Where the cable leaves a micro servo, something must seal the exit, hold its place in the wall and keep the cable from kinking. Datum: outer face of the end wall, x outward; z 0 is the flat joint face of the housing above, mm.

- Wall: 0.7 thick, with a notch 4.7 wide and 2.15 deep, open toward z 0 and closed by the housing's flat face.
- Cable: three cores side by side, 3.75 × 1.25 overall, threaded through before it is soldered.
- Inside, the cover's floor lies at z −4.
- Tugs on the cable, vibration, up to 35 °C outside.
- 10,000 a year.

Silicone rubber, moulded in one piece, seals and bends at once. The back is flat, so it lies against the housing and serves as the mould's parting face. A blade in the mould forms the cable's way.

The neck fills the 0.7 wall and measures 4.9 × 2.35, which is 0.2 more than the notch each way. In height there is 1.1 of rubber round the cable, so closing the case squeezes it by 18%.

Flanges of 5.8 × 3.1 stand on both sides of the wall, 0.9 thick inside and 1.4 outside. They overlap the notch by 0.55 at each side and 0.95 below, and keep a tug from pulling the grommet through. Outside, a nose 1.7 long tapers from 5.2 × 2.7 to 4.9 × 2.35 and spreads the cable's bend.

The part in CadQuery (millimetres):

```python
"""Grommet. x = 0 is the outside of the case; the back, at z = 0, lies against the middle case."""

import cadquery as cq

LENGTH = 23
BOTTOM_WALL = 0.7
NOTCH_W, NOTCH_DEPTH = 4.7, 2.15
CORE_D = 1.25
NECK_SQUEEZE = 0.2  # of 1.1 of rubber round the lead
NECK_W, NECK_H = NOTCH_W + NECK_SQUEEZE, NOTCH_DEPTH + NECK_SQUEEZE
LEAD_Z = -NECK_H / 2
FLANGE_W, FLANGE_H, INNER_FLANGE_T, OUTER_FLANGE_T, GROMMET_R = 5.8, 3.1, 0.9, 1.4, 0.3
NOSE_L, NOSE_ROOT, NOSE_TIP = 1.7, (5.2, 2.7), (4.9, 2.35)


def lead_way():
    """The section of the flat three-core lead."""
    return cq.Sketch().slot(2 * CORE_D, CORE_D)


def nose_section(width, height):
    return (
        cq.Sketch()
        .push([(0, -height / 2)])
        .rect(width, height)
        .reset()
        .vertices("<Y")
        .fillet(GROMMET_R)
    )


grommet = cq.Workplane("XY", origin=(-BOTTOM_WALL, 0, -NECK_H)).box(
    BOTTOM_WALL, NECK_W, NECK_H, centered=(False, True, False)
)
for x, thickness in ((-BOTTOM_WALL - INNER_FLANGE_T, INNER_FLANGE_T), (0, OUTER_FLANGE_T)):
    flange = (
        cq.Workplane("XY", origin=(x, 0, -FLANGE_H))
        .box(thickness, FLANGE_W, FLANGE_H, centered=(False, True, False))
        .edges("|Z or <Z")
        .fillet(GROMMET_R)
    )
    grommet = grommet.union(flange)

nose = (
    cq.Workplane("YZ", origin=(OUTER_FLANGE_T, 0, 0))
    .placeSketch(
        nose_section(*NOSE_ROOT),
        nose_section(*NOSE_TIP).moved(cq.Location(cq.Vector(0, 0, NOSE_L))),
    )
    .loft()
)
grommet = grommet.union(nose).faces(">X").edges("not >Z").fillet(GROMMET_R / 2)

lead = (
    cq.Workplane("YZ", origin=(0, 0, LEAD_Z))
    .placeSketch(lead_way())
    .extrude(LENGTH, both=True)
)
result = grommet.cut(lead)
```
